Inside an indoor control cabinet, all switchgear sits on a steel plate 400 mm wide, which hangs in front of the thin back panel on two horizontal carriers 676 mm apart. Each carrier stands on the back panel and holds two M8 weld studs, 175 mm to either side of the cabinet's centre line; the plate's rear face must rest 20 mm in front of the panel, and flanges along its two sides, with inner faces at ±198 mm, reach 13 mm further back than that face. Plate, gear and wires weigh an estimated 20 kg, with gear standing up to 175 mm in front of the plate, and 1,200 carriers are needed a year.

The carrier is a spacer, a stud base and a stiffener for the back panel at once. A hat section does all three in one bent strip of 1.5 mm DC01, laser cut and then powder coated with the shell.

The hat is 20 mm high, which sets the plate's distance and leaves its side flanges 20 - 13 = 7 mm clear of the panel. The crown is 32 mm wide, so each stud stands on flat sheet between the bends. Two 16 mm flanges give room for spot welds and spread the load over the thin panel.

The length is 386 mm. The ends then lie 5 mm inside the plate's flanges, and 18 mm of crown remains beyond each stud.

The load is small: 200 N on four studs is 50 N each. Even if all the weight hung 175 mm out, the upper carrier would be pulled forward with only 200 x 175 / 676 = 52 N.

The model, in CadQuery:

```python
"""Plate carrier. z = 0 is the back panel's front face and z points to the front; x = 0 is the cabinet's centre line."""

import cadquery as cq

SHEET = 1.5
CARRIER_L, CARRIER_CROWN, CARRIER_W, CARRIER_H = 386, 32, 64, 20


def hat(crown, width, height):
    """The section of a hat stiffener that stands on z = 0, with y across it."""
    leg, top = crown / 2 - SHEET, height - SHEET
    return cq.Workplane("YZ").polyline([
        (-width / 2, 0), (-leg, 0), (-leg, top), (leg, top), (leg, 0), (width / 2, 0),
        (width / 2, SHEET), (crown / 2, SHEET), (crown / 2, height),
        (-crown / 2, height), (-crown / 2, SHEET), (-width / 2, SHEET),
    ]).close()


def at_bend(edge):
    """Whether an edge lies at a bend and not at the rim of a flange."""
    return abs(edge.Center().y) < CARRIER_CROWN / 2 + 0.1


def inside_bend(edge):
    """Whether an edge lies on the inside of a bend."""
    z = edge.Center().z
    return at_bend(edge) and abs(min(z, CARRIER_H - z) - SHEET) < 0.1


carrier = hat(CARRIER_CROWN, CARRIER_W, CARRIER_H).extrude(CARRIER_L / 2, both=True)
carrier = carrier.edges("|X and (<Z or >Z)").filter(at_bend).fillet(2 * SHEET)
carrier = carrier.edges("|X").filter(inside_bend).fillet(SHEET)

result = carrier
```
